- Closes one end of a robot's body and carries its controls.
- Datum: x from the body's middle, z from its underside.
- Body end: 316 × 230 mm outside, with M4 threads in welded lips at x = −120, 0, 120 and z = 10, 220.
- Two switches stay on the equipment behind and reach through: a 22 mm neck at (−45, 61) and a 29 mm bezel at (86, 61). Their places vary by about 1 mm. They sit on upright tabs, 56 and 40 mm wide, whose faces stand 4.5 mm behind the panel.
- To be mounted: a 22 mm emergency stop, a 21 mm charge socket with a 26 mm nut, two 16 mm sockets and a 16 mm antenna, all three with 19 mm nuts.
- Equipment behind stands up to z = 90.
- Load: a 100 N push on the stop button.
- Dusty yards; removed for service.
- 100 a year.

A flat sheet covers the end, 316 × 230 mm with 3 mm corners, laser cut from 1.5 mm S235 and powder coated. It has no vents, which would let dust in.

All mounted controls stand in one row at z = 161, above the equipment: antenna at x = −120, stop button in the middle, charge socket at 56, the small sockets at 110 and 138. The last two are 28 mm apart, so their nuts can turn.

The stop button sits 59 mm below the upper screws. A 100 N push bends the panel with 4.2 N m; on a strip 150 mm wide, less the holes for button and charge socket, that is about 110 MPa, well below yield.

The switches behind get holes of 25 and 32 mm, 1.5 mm of play all round. Left open, these gaps, about 250 mm² together, would let dust in. So a soft foam ring, 34 mm inside, 42 mm outside and 6 mm thick, is glued to the coated panel behind each hole and squeezed to 4.5 mm against the switch's tab. On the 40 mm tab the ring overhangs by 1 mm a side; there it bears on 3 mm of its 4 mm width, or on 2 mm if the switch sits 1 mm off. The M4 screws get 5.5 mm holes, because welded lips aren't exactly in place.

The model, in build123d:

```python
"""End panel. Closes the body's end and carries the stop button and the sockets; z = 0 is the body's underside"""

from build123d import *

WALL = 2
BOX_W, FLOOR_Z, DECK_Z = 320, 139, 369
BOX_H = DECK_Z - FLOOR_Z
INNER_W = BOX_W - 2 * WALL
LIP_HOLE_Z = 10
LIP_HOLE_XS = (-120, 0, 120)
PANEL_T, PANEL_Z = 1.5, 300  # thickness, and the height of the controls' row; like FLOOR_Z, DECK_Z and SWITCH_Z it counts from the ground
ANTENNA_X, STOP_X, CHARGE_X, SOCKET_XS = -120, 0, 56, (110, 138)
CHARGE_HOLE = 21.3
SWITCH_X, SWITCH_Z, SWITCH_HOLE = -45, 200, 25  # the main switch stays with the electronics, and its key reaches through the panel
RELEASE_X, RELEASE_HOLE = 86, 32  # so does the brake release switch, at the same height; the foam ring glued behind each of the two holes is left undrawn
CLEAR = {3: 3.4, 4: 4.5, 5: 5.5, 6: 6.6, 8: 9}
HOLE_22 = 22.3
HOLE_16 = 16.3
PANEL_HOLES = [(x, z) for z in (LIP_HOLE_Z, BOX_H - LIP_HOLE_Z) for x in LIP_HOLE_XS]

with BuildPart() as p:
    with BuildSketch(Plane.XZ):
        RectangleRounded(INNER_W, BOX_H, 3, align=(Align.CENTER, Align.MIN))
        with Locations(*PANEL_HOLES):
            Circle(CLEAR[5] / 2, mode=Mode.SUBTRACT)  # wide for M4: the lips are welded in
        with Locations((STOP_X, PANEL_Z - FLOOR_Z)):
            Circle(HOLE_22 / 2, mode=Mode.SUBTRACT)
        with Locations(*[(x, PANEL_Z - FLOOR_Z) for x in (*SOCKET_XS, ANTENNA_X)]):
            Circle(HOLE_16 / 2, mode=Mode.SUBTRACT)
        for x, z, d in ((CHARGE_X, PANEL_Z, CHARGE_HOLE), (SWITCH_X, SWITCH_Z, SWITCH_HOLE), (RELEASE_X, SWITCH_Z, RELEASE_HOLE)):
            with Locations((x, z - FLOOR_Z)):
                Circle(d / 2, mode=Mode.SUBTRACT)
    extrude(amount=-PANEL_T)

result = p.part
```
